Prosthetic legs are aligned at couplings in which a cup tilts on a dome and four screws lock it. This is the dome side. It is fixed in an aluminium block.

All heights are from the dome's centre:
- Dome radius 25 mm, 33 mm across. The cup's rim touches it on a 30 mm circle.
- Four M8 screws press on flanks that lean out by 14 degrees, 7.2 mm from the axis at height 29.
- The cup's room is 26 mm across and 35 high. The cup tilts 7 degrees in any direction.
- The block's face is at 17.5, with a 16 mm bore 25 deep. An M8 bolt comes up it and reaches 13 mm into the part.
- An M5 screw crosses the bore 8.5 mm off its axis, 18.5 below the face, and must stop rotation.
- Load: 2.2 kN with 181 N m.
- 800 a year.

The neck decides the material. The cup tips about its 15 mm rim radius, so 181 N m pull 12.1 kN through a neck 12.16 mm square at its narrowest. That is 82 MPa on average, with bending from the screws on top. 42CrMo4 carries it for less money than titanium, and nickel plating keeps rust off.

The flanks meet the neck's floor just where pull and bending are highest. In a sharp inside corner many steps could start a crack there, and the neck would be only 11.6 mm square, at 90 MPa. That corner therefore has a 1 mm radius along all four flanks, which the tip of the milling cutter leaves; the cup and its screws clear it.

Dome, crown and stud are turned in line, then the four flanks are milled. The flanks would make a top 16.5 mm square, whose corners would strike the cup's wall when it tilts. The crown is therefore turned to 18 mm first, and clears the 26 mm room by about 0.2 mm at 7 degrees.

The stud is 15.97 mm across and 24 long, and slides into its bore. Its M8 thread stops well below the neck, which stays solid. A 6 mm notch across its side takes the cross screw and sets the angle.

The part in FreeCAD (millimetres):

```python
"""Pyramid."""

import math
import FreeCAD as App
import Part
from FreeCAD import Vector

UP = Vector(0, 0, 1)
INWARD = Vector(0, 1, 0)


def tan(degrees):
    return math.tan(math.radians(degrees))


RUNNING = 0.03  # comes off a shaft that turns or slides
DOME_R, DOME_D, DOME_FOOT = 25, 33, 17.5
NECK_Z, NECK_HALF, FLANK = 23.2, 5.8, 14
NECK_ROOT = 1  # radius at the foot of the flanks, against fatigue cracks
PYRAMID_D, PYRAMID_TOP = 18, 33
STUD_D, STUD_L = 16, 24
STUD_CHAMFER = 0.8
COTTER_DEEP = 18.5
NOTCH_X = -8.9
NOTCH_D = 6


def drill(piece, at, along, d, depth, thread=0, pitch=0):
    """Cuts the hole from the piece; threads are plain, at the major diameter."""
    piece = piece.cut(Part.makeCylinder((d - pitch) / 2, depth, at, along))
    if thread:
        piece = piece.cut(Part.makeCylinder(d / 2, thread, at, along))
    return piece


def on_dome(r):
    return r, math.sqrt(DOME_R ** 2 - r ** 2)


NECK_LAND = math.sqrt(DOME_R ** 2 - NECK_Z ** 2)
PYRAMID_CROWN = [(NECK_LAND, NECK_Z), (PYRAMID_D / 2, NECK_Z), (PYRAMID_D / 2, PYRAMID_TOP - 1), (PYRAMID_D / 2 - 1, PYRAMID_TOP), (0, PYRAMID_TOP)]
STUD_END = DOME_FOOT - STUD_L
STUD_R = (STUD_D - RUNNING) / 2
PYRAMID_STUD = [(0, STUD_END), (STUD_R - STUD_CHAMFER, STUD_END), (STUD_R, STUD_END + STUD_CHAMFER), (STUD_R, DOME_FOOT), (DOME_D / 2, DOME_FOOT)]


def pyramid_section(foot):
    """Crown and dome, on a foot that runs from the axis to the dome's rim."""
    points = [Vector(x, 0, z) for x, z in PYRAMID_CROWN + foot + [on_dome(DOME_D / 2)]]
    x, z = on_dome((DOME_D / 2 + NECK_LAND) / 2)
    edges = [Part.LineSegment(a, b).toShape() for a, b in zip(points, points[1:])]
    edges.append(Part.Arc(points[-1], Vector(x, 0, z), points[0]).toShape())
    return Part.Face(Part.Wire(edges))


def flank_cutter(root):
    """What is cleared beside one flank, with a radius at its foot."""
    reach = NECK_HALF + (PYRAMID_TOP + 1 - NECK_Z) * tan(FLANK)
    half_angle = (90 - FLANK) / 2
    setback = root / tan(half_angle)
    lean, half = math.radians(FLANK), math.radians(half_angle)
    y = -DOME_D

    floor_end = Vector(NECK_HALF + setback, y, NECK_Z)
    flank_end = Vector(NECK_HALF + setback * math.sin(lean), y, NECK_Z + setback * math.cos(lean))
    middle = floor_end + Vector(-root * math.cos(half), 0, root - root * math.sin(half))
    points = [
        floor_end,
        Vector(DOME_D, y, NECK_Z),
        Vector(DOME_D, y, PYRAMID_TOP + 1),
        Vector(reach, y, PYRAMID_TOP + 1),
        flank_end,
    ]
    edges = [Part.LineSegment(a, b).toShape() for a, b in zip(points, points[1:])]
    edges.append(Part.Arc(flank_end, middle, floor_end).toShape())
    return Part.Face(Part.Wire(edges)).extrude(Vector(0, 2 * DOME_D, 0))


def pyramid_on(foot, root):
    """The dome and the four-sided inverted pyramid; root: a radius at the foot of its flanks."""
    piece = pyramid_section(foot).revolve(Vector(0, 0, 0), UP, 360)
    flank = flank_cutter(root)
    for turn in range(0, 360, 90):
        piece = piece.cut(flank.rotated(Vector(0, 0, 0), UP, turn))
    return piece.removeSplitter()


pyramid = pyramid_on(PYRAMID_STUD, NECK_ROOT)
pyramid = drill(pyramid, Vector(0, 0, STUD_END), UP, 8, 20, 17, 1.25)
pyramid = drill(pyramid, Vector(NOTCH_X, -STUD_D, DOME_FOOT - COTTER_DEEP), INWARD, NOTCH_D, 2 * STUD_D)

result = pyramid.removeSplitter()
Part.show(result)
```
